The axle joins the overhung wheel of a hand-pushed distance meter to the first gear of its counter. All x positions are in mm from the middle of the tyre, positive outward.

- Wheel hub: bore 5.92, from x −7 to a blind end at x 6. It must not slip on the axle.
- Plain bearing: bore 6.2, from x −36.2 to −7.2, touching only over 3 at each end.
- Gear: bore 5.92, from x −40.6 to −37.1. It must turn with the axle.
- The 0.9 between gear and bearing is free for whatever stops the axle pulling out.
- The ground pushes up with as much as 100 N at the tyre's outer edge, x 12.
- Damp and grit reach the wheel end.
- Yearly need: 100,000.

Bending decides the strength. The load at x 12 acts 20.7 mm from the middle of the front bearing, so a 6 mm bar sees 100 × 20.7 / 21.2 mm³ = 98 MPa. I use 23MnB4 bolt steel, cold formed, hardened to class 8.8 and zinc plated, which leaves ample reserve.

The axle is one plain diameter, 46.6 mm long, so wheel and gear press on from opposite ends. Knurls are rolled at both seats, and left off the solid. At the wheel's seat their crests add about 0.2 mm to the diameter. The bearing goes on over the gear's seat, where crests 6.2 across would have no clearance in its 6.2 bore. I therefore have the gear's knurl rolled shallower, to between 6.05 and 6.1 across its plated crests. It passes the bearing with at least 0.1 mm to spare, and still bites 0.13 to 0.18 mm on the diameter in the gear's 5.92 bore. Both ends are chamfered to start the presses.

A groove 5 mm across and 0.75 wide takes a standard 0.7 mm E-clip in the gap between gear and bearing. Clip and hub then hold the axle lengthwise with 0.3 mm of float. The groove lies behind the rear bearing, where the wheel's load does not bend the axle.

The part in OpenSCAD (millimetres):

```openscad
// Axle, drawn along z: z here is the brief's x, from the same origin.

$fn = 96;

play = 0.2;
axle_d = 6;
axle_end = 6;
gear_x = -40.6;
gear_w = 3.5;
clip_d = 5;
clip_t = 0.7;
clip_x = gear_x + gear_w + play / 2;

// The knurls are not drawn: 6.2 across their crests in the wheel, but 6.05 to 6.1 in the gear, as the bearing passes over them
axle = [
    [0, gear_x],
    [axle_d / 2 - 0.3, gear_x],
    [axle_d / 2, gear_x + 0.4],
    [axle_d / 2, axle_end - 0.6],
    [axle_d / 2 - 0.4, axle_end],
    [0, axle_end]
];
groove = [clip_x - 0.025, clip_x + clip_t + 0.025];

// The solid of revolution of an outline in radius and z.
module turned(points) {
    rotate_extrude()
        polygon(points);
}

difference() {
    turned(axle);
    turned([
        [clip_d / 2, groove[0]],
        [axle_d, groove[0]],
        [axle_d, groove[1]],
        [clip_d / 2, groove[1]]
    ]);
}
```
